We want a bright metal front on the plastic face of a hot tub jet insert, to match the tub's rails. People turn the jet by gripping it, and may pull one edge with 80 N.

Take z rearward from the front plane, in mm. The finished diameter is 127 and nothing may stand ahead of z 0. The plastic face starts at z 0.5: a crown of radius 10.5 centred on radius 52.5 and z 11, a cone leaning 30° from the axis, then a flat at z 10.7 that ends at radius 38.3, where a lit cup begins and must stay uncovered. Its rim is 125.5 across and ends at z 12.3. Four notches in the rim's back, a quarter turn apart, are 4.9 wide with their floor at z 11.5, and run in to radius 58.2.

It lives in warm water with chlorine, bromine and ozone. We need 100,000 a year, fitted without glue.

The face leaves 0.5 mm for the metal, so this is a skin and the plastic gives it its stiffness. I choose stainless 316 for the chlorides: solid metal with no plating to wear through. At 100,000 a year a press tool pays: blank, draw the ring with its sunk centre, trim, pierce, deburr, then polish and passivate.

The outline follows the face. The bend into the flat lip has a 1.5 mm radius, three times the sheet, so that it draws without splitting. The centre is pierced after the draw, to 76.6 mm, flush with the lit cup.

Four tabs, 4.5 mm wide, hold it and carry the turning. Cuts of 1 mm on both sides free them from the skirt, so that they fold without puckering it. They stay straight until the face is pressed in, then bend round 0.5 mm into the notches, with 0.2 mm of play each side. The skirt stops 0.2 mm short of the rim's back, so that the metal never stands out behind the plastic. Fingers that grip or pull the rim still touch its edge, which is drawn square: all cut edges, and the skirt's corners beside the tabs, must be deburred and rounded by at least 0.1 mm before polishing.

The model, in CadQuery:

```python
"""Cover."""

from math import cos, radians, sin, tan
import cadquery as cq

PLAY = 0.2
SQUARE = (0, 90, 180, 270)
FACE_R, CROWN, CONE, SHEET = 63.5, 11, 30, 0.5
CROWN_AT = (FACE_R - CROWN, CROWN)
TAB_W, TAB_R, TAB_BEND, TAB_RELIEF = 4.5, 60.2, 0.5, 1
LEDGE_Z, LEDGE_BEND, MOUTH_R = 10.2, 1.5, 38.3  # a flat inner lip, pierced flush with the cup
RIM_Z = 12.3


def polar(radius, angle, centre=(0, 0)):
    return centre[0] + radius * cos(radians(angle)), centre[1] + radius * sin(radians(angle))


def skin(depth):
    """The line of the face, so deep under its polished skin: from the rim over the crown, down the cone and on to the flat lip round the cup's mouth."""
    radius, end = CROWN - depth, LEDGE_Z + depth
    r, z = polar(radius, CONE - 180, CROWN_AT)
    corner = (r - (end - z) * tan(radians(CONE)), end)
    bend = (LEDGE_BEND + depth) * tan(radians(90 - CONE) / 2)
    return [
        polar(radius, 0, CROWN_AT),
        polar(radius, (CONE - 180) / 2, CROWN_AT),
        (r, z),
        polar(bend, CONE - 90, corner),
        (corner[0] - bend, end),
        (MOUTH_R, end),
    ]


inside, edge, under = FACE_R - SHEET, RIM_Z - PLAY, CROWN + TAB_BEND
front, back = skin(0), skin(SHEET)

cover = (
    cq.Workplane("XZ")
    .moveTo(FACE_R, edge)
    .lineTo(*front[0])
    .threePointArc(front[1], front[2])
    .lineTo(*front[3])
    .tangentArcPoint(front[4], relative=False)
    .lineTo(*front[5])
    .lineTo(*back[5])
    .lineTo(*back[4])
    .tangentArcPoint(back[3], relative=False)
    .lineTo(*back[2])
    .threePointArc(back[1], back[0])
    .lineTo(inside, edge)
    .close()
    .revolve(360, (0, 0, 0), (0, 1, 0))
)

# Four tabs, cut free of the skirt and folded into the escutcheon's notches
cover = cover.cut(
    cq.Workplane("XY", origin=(0, 0, CROWN))
    .polarArray(FACE_R, 0, 360, len(SQUARE))
    .box(4, TAB_W + 2 * TAB_RELIEF, 2, centered=(True, True, False))
)

bend_at = (inside - TAB_BEND, CROWN)
bent = (
    cq.Workplane("XZ")
    .moveTo(inside, CROWN)
    .lineTo(FACE_R, CROWN)
    .threePointArc(polar(TAB_BEND + SHEET, 45, bend_at), (inside - TAB_BEND, under + SHEET))
    .lineTo(TAB_R, under + SHEET)
    .lineTo(TAB_R, under)
    .lineTo(inside - TAB_BEND, under)
    .threePointArc(polar(TAB_BEND, 45, bend_at), (inside, CROWN))
    .close()
    .revolve(360, (0, 0, 0), (0, 1, 0))
)
tab = bent.intersect(
    cq.Workplane("YZ").center(0, CROWN).rect(TAB_W, 4).extrude(-2 * FACE_R)
)
for angle in SQUARE:
    cover = cover.union(tab.rotate((0, 0, 0), (0, 0, 1), angle))

result = cover
```
